One ring closes each end of a magnet rotor and gives the balancing machine metal to remove; 4,000 a year.

Neighbours, all on the shaft's axis:
- Shaft seat: 55.05 mm diameter.
- Core: flat end face, 100 mm across. Magnets slide lengthwise in its rim up to 102 mm diameter and must be shut in.
- A thin glass bandage covers the magnets, 102.6 mm outside. It must not scrape when the rotor is pushed through the stator's 104 mm bore.
- The ring's other face meets a shaft shoulder 62 mm across at the front, or a clamping nut 61 mm across at the rear. They are 8 mm from the core.

Neighbouring magnets have opposite poles, and their flux must not leak through the ring. Top speed is 3,000 rpm.

A steel ring would short the magnets' flux from pole to pole, so the ring is aluminium, 6061-T6, turned from thick tube and faced on both sides.

The outside is 103 mm. That stands 0.2 mm above the bandage all round, so if the rotor goes in parallel to the bore and touches the stator, the ring touches first. It still clears the bore by 0.5 mm. A rotor that tilts by more than 0.2 mm between the leading ring and the stator's mouth can rub its bandage on that edge first, so guides must hold the rotor within 0.5 mm of the bore's axis all the way in. The flat inner face covers the magnets' ends completely.

The hub is 8 mm thick out to 72 mm diameter, wider than the nut or shoulder that presses on it. From there the outer face slopes down to 6 mm at the rim, which leaves solid metal at the largest radius, where drilling corrects most.

The 55 mm bore is 0.05 mm under the shaft, so the ring goes on warm. It loses that grip after about 80 K of warming, and then the nut's clamping holds it. Both bore edges have a 0.5 mm chamfer.

CAD program (FreeCAD, mm):

```python
"""Balance ring."""

import FreeCAD as App
import Part
from FreeCAD import Vector

LEAD_IN = 0.5
CORE_BORE = 55
RING_D, RING_T, RING_RIM_T, RING_HUB_D = 103, 8, 6, 72  # the rims shut the bandage in, and guard it on its way through the stator


def half_section(points):
    """A face to revolve about z, from (diameter, z) corners."""
    corners = [Vector(d / 2, 0, z) for d, z in points]
    return Part.Face(Part.makePolygon(corners + corners[:1]))


section = half_section([(CORE_BORE, 0), (RING_D, 0), (RING_D, RING_RIM_T), (RING_HUB_D, RING_T), (CORE_BORE, RING_T)])
ring = section.revolve(Vector(0, 0, 0), Vector(0, 0, 1), 360)
bore_edges = [e for e in ring.Edges if isinstance(e.Curve, Part.Circle) and abs(e.Curve.Radius - CORE_BORE / 2) < 1e-4]
ring = ring.makeChamfer(LEAD_IN, bore_edges)

result = ring
Part.show(result)
```
